Wanted: a slim shaft that crosses a robot's wrist from a belt pulley to a 69:1 reducer. Datum: the wrist centre, z toward the belt.

- Reducer's eccentric: bore 15 with a 5 mm keyway, z = −147 to −78. It supports that end.
- A hollow shaft turns round ours from z = 41 to 140. It holds needle bearings for 15 mm at z = 42 to 54 and 123 to 135.
- An axial needle bearing, 15 × 28 and 4 mm thick with its washers, lies against the hollow shaft's end at z = 41. A 34 mm bore surrounds it.
- Pulley: bore 14 with a 5 mm keyway, z = 141.5 to 165. The belt pulls sideways with 1 kN, and with 1.25 kN at the peak torque.

Torque is 21 N m, 51 at the peak. 1,000 pieces a year.

The needles fix the main diameter at 15 mm, so the question is whether that is stiff enough. Between the two keys, 273 mm apart, 51 N m twists the shaft by about 2°. The reducer divides that by 69, so 0.03° is left at the joint. At the peak the belt bends the shaft at the last needles with 1.25 kN × 24.5 mm, about 92 MPa. The peak torque shears the 11 mm core under the pulley's key with some 195 MPa. 42CrMo4 takes both.

A collar of 28 mm, 6 mm thick, ends at z = 37 and backs the axial bearing. It is turned from the solid, as a ring would need its own fixing. Toward the reducer the shaft is 14.99 mm, to slide into the eccentric. The pulley's seat steps down to 14 mm, which gives the pulley a shoulder and lets the needles pass over. The needle tracks are induction hardened and ground. Keyseats are 28 and 22 mm long.

The model, in build123d:

```python
"""A5 shaft."""

import math
from collections import namedtuple
from functools import cache
from build123d import *

PRESS = 0.02
BREAK = 0.5  # lead-in of turned edges
PITCH = {3: 0.5, 4: 0.7, 5: 0.8, 6: 1, 8: 1.25, 10: 1.5, 12: 1.75, 16: 2, 20: 2.5, 24: 3}
NOTCH_DEPTH = 2
A5_SEAT = 129
PULLEY_W = 23.5
PULLEY_Z = (117, 141.5)
CORE_D = 15
TUBE_START = 41
THRUST_D, THRUST_RACE, THRUST_CAGE = 28, 1, 2  # AXK1528 between two AS1528
TUBE_SEAT, CORE_SEAT = 34, 14  # under wheels and pulleys, so that the bearings pass over
Cyclo = namedtuple("Cyclo", "flange thick nose nose_z spigot bore face case_r case_screw case_screws carrier_r carrier_screw sleeve")
A5_UNIT = Cyclo(210, 16, 172, 71, 160, 152, 77, 96, 8, 20, 56, 8, 32)
A5_BACK = A5_SEAT + A5_UNIT.thick
ADD, CUT = Mode.ADD, Mode.SUBTRACT


def on(plane, x=0, y=0, z=0, turn=0, flip=False):
    """A plane moved within its own axes, turned about its normal, and perhaps turned over."""
    return Plane(plane.location * Pos(x, y, z) * Rot(0, 0, turn) * Rot(180 * flip, 0, 0))


def polar(r, angle, x=0, y=0):
    return x + r * math.cos(math.radians(angle)), y + r * math.sin(math.radians(angle))


def corners(w, h):
    return [(w / 2, h / 2), (-w / 2, h / 2), (-w / 2, -h / 2), (w / 2, -h / 2)]


def outline(points):
    """A closed outline through (x, y) or (x, y, corner radius)."""
    stops = []
    for k, point in enumerate(points):
        here = Vector(*point[:2])
        if len(point) < 3:
            stops.append([here])
            continue
        a, b = ((Vector(*points[i % len(points)][:2]) - here).normalized() for i in (k - 1, k + 1))
        half = math.acos(a.dot(b)) / 2
        leg = point[2] / math.tan(half)
        stops.append([here + a * leg, here + (a + b).normalized() * point[2] * (1 / math.sin(half) - 1), here + b * leg])
    return chain(stops)


def hull(circles):
    """The outline of a belt round circles (x, y, r), given counter-clockwise."""
    def normal(a, b):
        return math.degrees(math.atan2(b[1] - a[1], b[0] - a[0]) - math.acos((a[2] - b[2]) / math.dist(a[:2], b[:2])))

    stops = []
    for k, c in enumerate(circles):
        start = normal(circles[k - 1], c)
        wrap = (normal(c, circles[(k + 1) % len(circles)]) - start) % 360
        stops.append([Vector(*polar(c[2], start + wrap * f, *c[:2])) for f in (0, 0.5, 1)])
    return chain(stops)


def chain(stops):
    """A face from corners and three-point arcs, joined by straight lines."""
    edges = []
    for stop, after in zip(stops, stops[1:] + stops[:1]):
        if len(stop) == 3:
            edges.append(Edge.make_three_point_arc(*stop))
        if (after[0] - stop[-1]).length > 1e-6:
            edges.append(Edge.make_line(stop[-1], after[0]))
    return Face(Wire(edges))


def oblong(w, h, r=0, x=0, y=0):
    return outline([(x + u, y + v, r) if r else (x + u, y + v) for u, v in corners(w, h)])


def turn(profile, at=Plane.XY, mode=ADD, arc=360):
    """Revolves (r, z) or (r, z, corner radius) about a plane's normal."""
    revolve(at.location * (Plane.XZ * outline(profile)), Axis(at.origin, at.z_dir), arc, mode=mode)


Seat = namedtuple("Seat", "name at d rise inner mouth", defaults=(0, 0))  # a round face with the room above it; mouth: height of a fit's lead-in
Flat = namedtuple("Flat", "name at w h rise")
Holes = namedtuple("Holes", "name at spots kind d depth rise pitch", defaults=(0, 0))  # drill, spot, ream, tap, tap through
Keyseat = namedtuple("Keyseat", "name at w length depth")
Gland = namedtuple("Gland", "name at bore w depth")  # an O-ring's groove in a face
Notch = namedtuple("Notch", "name at length")  # a gauge's 90 degree V along x, open at both ends
DRILL_POINT = 1 / math.tan(math.radians(59)) / 2  # a 118 degree point, in diameters


def drilled(h):
    """Diameter and full depth of the drill that starts a hole."""
    pitch = h.pitch or PITCH.get(h.d, 0)
    if h.kind.startswith("tap"):
        return round(h.d - pitch, 1), h.depth + 3 * pitch
    return (h.d - 0.2, h.depth + 2 * (h.d <= 25)) if h.kind == "ream" else (h.d, h.depth)


@cache
def hole_form(kind, d, depth, rise, pitch):
    core, deep = drilled(Holes("", None, (), kind, d, depth, rise, pitch))
    full = depth + 2 * (pitch or PITCH[d]) if kind == "tap through" else depth
    step = [(core / 2, full), (core / 2, deep)] if core < d else []
    with BuildPart() as form:
        turn([(r, -z) for r, z in [(0, -rise), (d / 2, -rise), (d / 2, full), *step, (0, deep + core * DRILL_POINT * (kind != "spot"))]])
    return form.part.solid()


def swarf(f):
    """The solids that a feature takes away."""
    if isinstance(f, Holes):
        return [hole_form(*f[3:]).moved(on(f.at, x, y).location) for x, y in f.spots]
    if isinstance(f, Seat):
        r = f.d / 2
        lead = [(r, f.mouth - BREAK), (r + BREAK, f.mouth)] + [(r, f.mouth)] * (f.rise > f.mouth) if f.mouth else []
        profile = [(f.inner / 2, 0), (r, 0), *lead, *[(r, f.rise)] * (f.rise > f.mouth), (f.inner / 2, f.rise)]
        return [Solid.revolve(f.at.location * (Plane.XZ * outline(profile)), 360, Axis(f.at.origin, f.at.z_dir))]
    if isinstance(f, Gland):
        return [Solid.revolve(f.at.location * (Plane.XZ * oblong(f.w, f.depth, 0, (f.bore + f.w) / 2, -f.depth / 2)), 360, Axis(f.at.origin, f.at.z_dir))]
    if isinstance(f, Notch):
        vee = Plane.YZ.offset(-f.length / 2) * outline([(0, -NOTCH_DEPTH), (NOTCH_DEPTH + 1, 1), (-NOTCH_DEPTH - 1, 1)])
        return [Solid.extrude(f.at.location * vee, f.at.x_dir * f.length)]
    profile, height = (oblong(f.w, f.h, 10), f.rise) if isinstance(f, Flat) else (key_outline(f.w, f.length), -f.depth)
    return [Solid.extrude(f.at * profile, f.at.z_dir * height)]


def machine(features):
    """Faces and bores first, then the holes."""
    for holes in (False, True):
        if solids := [s for f in features if isinstance(f, Holes) == holes for s in swarf(f)]:
            add(solids, mode=CUT)


Turned = namedtuple("Turned", "outside inside", defaults=((),))


def contour(steps, side):
    """The (r, z) line of one side (1 outside, -1 inside), with a lead-in on each edge that stands out."""
    zs, ds, line = steps[::2], steps[1::2], []
    for k, d in enumerate(ds):
        for z, way, other in ((zs[k], 1, k - 1), (zs[k + 1], -1, k + 1)):
            stands = d and (not 0 <= other < len(ds) or side * (d - ds[other]) > 6 * BREAK)
            line += [(d / 2 - side * BREAK, z), (d / 2, z + way * BREAK)][::way] if stands else [(d / 2, z)]
    return line


def lathe(piece):
    inside = piece.inside or (piece.outside[0], 0, piece.outside[-1])
    turn(contour(piece.outside, 1) + contour(inside, -1)[::-1])


KEYS = {4: (4, 2.5, 1.8), 5: (5, 3, 2.3), 6: (6, 3.5, 2.8), 8: (7, 4, 3.3), 12: (8, 5, 3.3)}


def key_outline(w, length):
    return hull([((w - length) / 2, 0, w / 2), ((length - w) / 2, 0, w / 2)])


def keyseat(d, w, length, z):
    return Keyseat("keyseat", Plane((d / 2 + PRESS, 0, z), x_dir=(0, 0, 1), z_dir=(1, 0, 0)), w, length, KEYS[w][1] + PRESS)


SLIP = 0.01
SHAFT_KEY = (5, 28)
THRUST_Z = TUBE_START - THRUST_CAGE - 2 * THRUST_RACE
PULLEY_KEYS = [keyseat(*size, z + PULLEY_W / 2) for size, z in zip(((TUBE_SEAT, 6, 18), (CORE_SEAT, 5, 22)), PULLEY_Z)]
CORE_END = PULLEY_Z[1] + PULLEY_W
PULLEY_SEAT = [PULLEY_Z[1], CORE_SEAT + PRESS, CORE_END]
A5_SHAFT = Turned([5 - A5_BACK, CORE_D - SLIP, THRUST_Z - 6, THRUST_D, THRUST_Z, CORE_D, *PULLEY_SEAT])
A5_SHAFT_KEYS = [keyseat(CORE_D, *SHAFT_KEY, 25 - A5_BACK), PULLEY_KEYS[1]]
piece = A5_SHAFT
features = A5_SHAFT_KEYS

with BuildPart() as part:
    lathe(piece)
    machine(features)

result = part.part
```
